An index pin locks the swivelling head of a training machine. The pin sits deep under the head's bracket, out of reach, and this part brings its pull out to the therapist's hand.

Requirements, measured outward from the end of the pin's stem:
- the stem has a male M6 thread, 10 mm long;
- the bracket's outer face lies 75 mm out, and the hand must grip a 25 mm ball knob with an M6 female thread beyond that face;
- the bracket's flat underside runs 14 mm above the stem's axis;
- the pin travels 9 mm, pulled straight by hand against its spring;
- the part is in view and is wiped with disinfectant;
- 300 a year are needed.

The pull is light and straight, so a plain round rod is enough. I saw it from 10 mm S355 bar and tap both ends M6, 10 mm deep. The diameter leaves 2 mm of steel round each thread and 9 mm of air below the bracket.

At 106 mm long, and screwed 8 mm over the stem, the rod ends 98 mm out. That is 23 mm beyond the bracket's face, so fingers can close round the ball. Both ends have the same thread: one takes the pin's stem, the other a short stud for the knob. The rod therefore fits either way round. It is tumbled to take off the saw's burrs and then chromed, since it is handled and wiped.

The model, in FreeCAD:

```python
"""Pull rod. Z runs outward from the rod's inner end, which lies 8 mm inward of the end of the pin's stem."""

import FreeCAD as App
import Part
from FreeCAD import Vector

Z = Vector(0, 0, 1)
PITCH = {3: 0.5, 4: 0.7, 5: 0.8, 6: 1, 8: 1.25, 10: 1.5, 12: 1.75, 16: 2}
PULL_ROD_L = 106


def hole(shape, point, out, d, depth):
    """A hole into the face that looks along out."""
    return shape.cut(Part.makeCylinder(d / 2, depth, point, -out))


def blind(shape, point, out, d, depth):
    """A hole that ends in the drill's point."""
    shape = hole(shape, point, out, d, depth)
    return shape.cut(Part.makeCone(d / 2, 0, 0.3 * d, point - out * depth, -out))


def tapped(shape, point, out, size, depth):
    """A blind thread, with the tap drill two pitches deeper."""
    shape = hole(shape, point, out, size, depth)
    return blind(shape, point, out, round(size - PITCH[size] + 0.01, 1), depth + 2 * PITCH[size])


rod = Part.makeCylinder(5, PULL_ROD_L)
rod = tapped(rod, Vector(0, 0, 0), -Z, 6, 10)
rod = tapped(rod, Vector(0, 0, PULL_ROD_L), Z, 6, 10)

result = rod
Part.show(result)
```
